- Joins a motor's magnet ring to its shaft inside a joint drive. 160 a year.
- Axial datum: rear face of the front bearing, z 0, mm.
- Shaft: 14.05 diameter from z 0 to 11.
- Front bearing's inner ring: 17.9 outside. The hub locates against it and must not touch the outer ring.
- A fixed housing boss, 30 across, ends at z 1.
- Magnet ring: 42 bore, 52 outside, z 2.5 to 11.5, bonded on.
- Rear bearing's inner ring starts at z 11 and must seat on the shaft's own shoulder.
- Torque 2 Nm peak, 3,000 rpm, frequent reversals. The air gap to the stator is 0.5 mm, so run-out matters.

Run-out decides how this is made: with a 0.5 mm air gap, bore and magnet seat must share one axis. I turn both in one chucking, from 7075 bar, which keeps the inertia low and holds a press fit.

The bore is 14 mm on a 14.05 mm shaft. Two newton metres there are only 2 / 0.007 = 286 N round the bore, so the press fit needs no key. The magnet seat is 41.94 mm, leaving 0.03 mm all round for adhesive. Over 7.5 mm of length the bond sees about 0.1 MPa.

A 17.5 mm nose touches only the bearing's inner ring. It holds the rest of the hub 0.5 mm clear of the housing boss. A 1 mm lip, 45 mm across, sets the magnet ring's position while the adhesive cures. The hub ends at z 10, 1 mm short of the rear bearing, so that bearing finds the shaft's shoulder and not the hub.

The model, in CadQuery:

```python
"""Rotor hub. Heights are those of the whole drive: the brief's z 0, the rear face of the front bearing, is z 54 here."""

import cadquery as cq

LEAD = 0.5
FRONT_BEARING, FRONT_BEARING_Z = (15, 24, 5), 49  # 6802
REAR_BEARING_Z = 65
FRONT_SHOULDER_D = 17.5
HUB_BORE = 14
ROTOR_BORE = 42
ROTOR_Z = (56.5, 65.5)

FRONT_BEARING_TOP = FRONT_BEARING_Z + FRONT_BEARING[2]
HUB_TOP = REAR_BEARING_Z - 1
BORE_R = HUB_BORE / 2
BORE_CHAMFER = 0.3
SEAT_R = (ROTOR_BORE - 0.06) / 2
FLANGE_R = (ROTOR_BORE + 3) / 2

# Half section as (radius, z)
ROTOR_HUB = [
    (BORE_R, FRONT_BEARING_TOP + BORE_CHAMFER),
    (BORE_R + BORE_CHAMFER, FRONT_BEARING_TOP),
    (FRONT_SHOULDER_D / 2, FRONT_BEARING_TOP),
    (FRONT_SHOULDER_D / 2, ROTOR_Z[0] - 1),
    (FLANGE_R, ROTOR_Z[0] - 1),
    (FLANGE_R, ROTOR_Z[0]),
    (SEAT_R, ROTOR_Z[0]),
    (SEAT_R, HUB_TOP - LEAD),
    (SEAT_R - LEAD, HUB_TOP),
    (BORE_R + BORE_CHAMFER, HUB_TOP),
    (BORE_R, HUB_TOP - BORE_CHAMFER),
]

result = cq.Workplane("XZ").polyline(ROTOR_HUB).close().revolve(360, (0, 0, 0), (0, 1, 0))
```
